- Side wall of a bench instrument, carrying frame and hood. Datum: y from the front, z from the bench.
- Three 8 mm plates: M4 threads at z 19 and 254 (y 80, 290, 490) and z 176 (y 70, 355).
- Front wall at y 46, rear panel at y 527, top cover above z 563 (569 at y 326).
- Cast side panel, shrinking by 0.3%: M4 at (70, 60), (165, 285), (365, 450), (490, 520), and from outside at (424, 73).
- Bulkhead: M4 at (400, 290), (400, 540).
- Hood: M5 pivot at (342, 559), 6 mm stop pin at (354, 525).
- Left: gas spring, 100 N on an M5 screw at (334, 412), 15 mm from the wall; earth lead on an M4 screw at (465, 425).
- Right: switch at (359, 510), on two M2 screws 9.5 mm apart in z.
- Filter slide, drawn sideways at y 133 to 167, underside z 352.
- The metalwork must be earthed.
- 400 a year.

Left and right wall are the same piece. Every hole goes straight through, so it can face either way; holes that only one side needs stay empty on the other.

It is cut by laser from 6 mm 6061 aluminium, with the threads made in a jig. The thickness gives the M5 screws 6 mm of thread. The gas spring bends the wall with 100 x 15 = 1500 N mm. Even if only a 12 mm strip resisted, the stress would be 1500 / (12 x 6² / 6) = 21 MPa, far below yield.

The front edge falls in a curve from z 567 to 272. Where the filter slide comes out, the wall's top is at z 305 at most, so slide and fingers pass over it.

The panel's outermost screws are 623 mm apart, and 0.3% of that is 1.9 mm. Their holes are therefore 7 mm wide. The frame screws have 4.5 mm holes, and serrated washers under their heads bite through the black anodising to earth the wall.

CAD program (OpenSCAD, mm):

```openscad
// Side wall, drawn lying flat: x and y here are the brief's y and z, and z runs through the thickness.

$fn = 96;
eps = 0.01;

CLEAR_4 = 4.5;
TIGHT = 0.02;  // holes for pressed pins and bushes are reamed TIGHT under size
CAST_CLEAR = 7;

PLATE = 8;
BASE_TOP = 23;
FLOOR_TOP = 180;
BRIDGE_TOP = 258;
WALL_T = 6;
FRONT_Y = 46;
REAR_Y = 527;
WALL_SCREWS = [[BASE_TOP, [80, 290, 490]], [FLOOR_TOP, [70, 355]], [BRIDGE_TOP, [80, 290, 490]]];
PANEL_SCREWS = [[70, 60], [165, 285], [365, 450], [490, 520]];
OUTER_SCREW = [424, 73];
BULKHEAD_SCREWS = [[400, 290], [400, 540]];
PIVOT = [342, 559];
HOOD_OPEN = 64;
STRUT_FOOT = [-8, -147];
HEEL = [36, -4];
HOOD_STOP = PIVOT + [
    HEEL[0] * cos(HOOD_OPEN) + HEEL[1] * sin(HOOD_OPEN),
    HEEL[1] * cos(HOOD_OPEN) - HEEL[0] * sin(HOOD_OPEN)
];
SWITCH_SPARE = 1.8;
SWITCH_AT = [PIVOT[0] + 15.3 + SWITCH_SPARE, PIVOT[1] - 49];
BOND_AT = [465, 425];

function xy(p) = [p[0], p[1]];
function unit(v) = v / norm(v);

// The arc of radius r that rounds corner p between its neighbours a and b.
function arc(a, p, b, r, steps = 24) =
    let (
        u = unit(a - p),
        v = unit(b - p),
        half = acos(u * v) / 2,
        centre = p + unit(u + v) * r / sin(half),
        start = p + u * r / tan(half) - centre,
        from = atan2(start[1], start[0]),
        way = u[1] * v[0] - u[0] * v[1] > 0 ? 1 : -1,
        sweep = way * (180 - 2 * half)
    )
    [for (i = [0 : steps]) let (t = from + sweep * i / steps) centre + r * [cos(t), sin(t)]];

// A face through corners [x, y] or [x, y, radius].
module outline(points) {
    n = len(points);
    polygon([
        for (i = [0 : n - 1])
            let (p = points[i])
            each len(p) == 3
                ? arc(xy(points[(i + n - 1) % n]), xy(p), xy(points[(i + 1) % n]), p[2])
                : [p]
    ]);
}

module through(points, d, thickness = PLATE) {
    for (p = points)
        translate([p[0], p[1], -eps])
            cylinder(d = d, h = thickness + 2 * eps);
}

low = BASE_TOP - PLATE;

difference() {
    linear_extrude(WALL_T)
        outline([
            [FRONT_Y, low - 2], [REAR_Y, low - 2], [REAR_Y, 558, 3],
            [326, 567, 6], [322, 480, 40], [280, 385, 60], [225, 332, 60],
            [95, 272, 20], [FRONT_Y, 272, 3]
        ]);
    through([for (row = WALL_SCREWS, y = row[1]) [y, row[0] - PLATE / 2]], CLEAR_4, WALL_T);
    through(PANEL_SCREWS, CAST_CLEAR, WALL_T);
    through(concat(BULKHEAD_SCREWS, [OUTER_SCREW, BOND_AT]), 4, WALL_T);
    through([HOOD_STOP], 6 - TIGHT, WALL_T);
    through([PIVOT, PIVOT + STRUT_FOOT], 5, WALL_T);
    through([for (side = [-1, 1]) SWITCH_AT + [0, side * 4.75]], 2, WALL_T);
}
```
